We need the sheet for the stator core of an eight-pole servo motor that runs at 3,000 rpm and peaks at 9.6 N m. The core is 57.4 mm long.

Outside, it is shrunk into an aluminium housing bored to 85.00 mm, which reaches 100 C in service and must still grip. Inside turns a rotor of 47 mm, which needs 0.5 mm of air all round.

There are twelve coils, one round each tooth, of 46 turns. Each coil side takes 32 mm² of slot, plus insulation 0.5 mm thick on the slot's walls. A winding needle lays them and needs a lane 2.2 mm wide through the mouth and down the middle of each slot.

At 8,000 motors a year this is about 1.3 million sheets.

Four pole pairs at 3,000 rpm give 200 Hz, so eddy losses call for thin sheet: 0.35 mm M270-35A, 164 to the core. More than a million pieces a year pay for a progressive die.

The bore is 48 mm. The outside is 85.09 mm. At 100 C the housing grows about 0.06 mm more than the steel, so 0.03 mm of grip remains.

The teeth are parallel and 6.3 mm wide, which lets each coil lie in even layers. For the same reason the back of the slot is two straight lines, each square to its tooth, and not an arc. The thinnest yoke, behind the slot's middle, is 3.7 mm, more than half a tooth, so it can carry a tooth's flux when that splits both ways.

The mouth is 2.6 mm and leaves the needle's lane 0.2 mm on each side. The slot's corners are rounded to 0.65 mm.

CAD program (CadQuery, mm):

```python
"""Stator lamination."""

import math
import cadquery as cq

STATOR_SEAT_D = 85
SLOTS = 12
SHEET = 0.35
STATOR_D, STATOR_BORE = STATOR_SEAT_D + 0.09, 48  # a housing at 100 C grows 0.06 more than the stack
TOOTH = 6.3
SLOT_MOUTH = 2.6
SLOT_CORNER = 0.75
SHOE_TIP, SHOE_ROOT, SLOT_BACK = 24.5, 26, 37.5  # along the tooth


def slot_corners():
    """One slot, centred on +x: shoe tip, shoe root and back corner of each flank, and the kink of its back."""
    half = math.radians(180 / SLOTS)
    c, s = math.cos(half), math.sin(half)
    tip = SHOE_TIP * math.tan(half) - SLOT_MOUTH / 2 / c
    flank = [
        (u * c + v * s, v * c - u * s)
        for u, v in ((SHOE_TIP, tip), (SHOE_ROOT, TOOTH / 2), (SLOT_BACK, TOOTH / 2))
    ]
    return flank + [(SLOT_BACK / c, 0)] + [(x, -y) for x, y in reversed(flank)]


def stator_slot():
    inside = STATOR_BORE / 2 - 2
    return (
        cq.Workplane("XY")
        .polyline([(inside, -SLOT_MOUTH / 2), *slot_corners(), (inside, SLOT_MOUTH / 2)])
        .close()
        .extrude(SHEET)
        .edges("|Z")
        .filter(lambda e: abs(e.Center().y) > SLOT_MOUTH)
        .fillet(SLOT_CORNER - 0.1)
    )


lamination = cq.Workplane("XY").circle(STATOR_D / 2).circle(STATOR_BORE / 2).extrude(SHEET)
slot = stator_slot()
for i in range(SLOTS):
    lamination = lamination.cut(slot.rotate((0, 0, 0), (0, 0, 1), i * 360 / SLOTS))

result = lamination
```
